Foam on each side of a pool robot must lift at least 3 N at all depths down to 3.5 m. One shape should serve both sides. On the right, in mm from the pool floor midway between the wheels, y toward the tail, the free room lies between the points (140, -116), (171.5, -116), (171.5, -50), (130, 11), (130, 26), (67, 26) and (140, -20), from z 133 to 246. A post 15 across stands in it at (120, 22). Cables run below z 133. The deck offers upright pegs at (152, -100), (158, -58) and (100, 16), with rests at z 133.5; the pegs are 5.1 across there and 4.6 at their tips, 22 higher. The float must stay put without screws or glue. 200,000 a year.

The room is an awkward wedge, so the float has to be shaped to it. Closed-cell bead foam, moulded to form, fills it without cutting waste and keeps its lift under pressure.

The outline follows the room with a small gap and has a notch round the post. At 110 mm high, its area of some 3,350 mm² gives 0.37 l, or 3.6 N before the foam's own small weight.

It is alike above and below its middle, where it is widest, and narrows by 0.6° each way. So two like mould halves form it, and turned over it fits the other side of the robot.

Each face has three holes, 23 deep, that narrow from 4.6 to 4.1 mm. The pegs are about half a millimetre larger all the way, so the foam grips them and holds against its own lift. The deck's rests keep it above the cables.

The part in CadQuery (millimetres):

```python
"""Side float, as it sits on the right. x and y are the brief's; z = 0 is the float's middle, 188.5 above the pool floor."""

import math
import cadquery as cq

RIB_DRAFT = 0.6
SIDE_FLOAT = [(141, -115, 4), (170, -115, 4), (170, -52, 10), (128.5, 10, 3), (110, 10, 8), (110, 25, 3), (68.5, 25, 3), (141, -19, 12)], 110, [(152, -100), (158, -58), (100, 16)]  # outline, height, pegs
PEG_D = 4.6
PEG_H = 22


def outline(corners):
    """A closed sketch through corners (u, v, radius)."""
    points = [(u, v) for u, v, _ in corners]
    sketch = cq.Sketch().polygon([*points, points[0]])
    for u, v, radius in corners:
        sketch = sketch.vertices(cq.selectors.NearestToPointSelector((u, v, 0))).fillet(radius).reset()
    return sketch


def lean(length, degrees):
    return abs(length) * math.tan(math.radians(degrees))


def make_float(corners, height, pegs):
    """Closed-cell foam, alike above and below its middle: turned over, it serves on the left."""
    depth = PEG_H + 1
    peg = cq.Solid.makeCone(
        PEG_D / 2,
        PEG_D / 2 - lean(depth, RIB_DRAFT),
        depth,
        cq.Vector(0, 0, height / 2),
        cq.Vector(0, 0, -1),
    )
    holes = cq.Workplane("XY").pushPoints(pegs).eachpoint(lambda loc: peg.moved(loc))
    return (
        cq.Workplane("XY")
        .placeSketch(outline(corners))
        .extrude(height / 2, taper=RIB_DRAFT)
        .cut(holes)
        .mirror("XY", union=True)
    )


result = make_float(*SIDE_FLOAT)
```
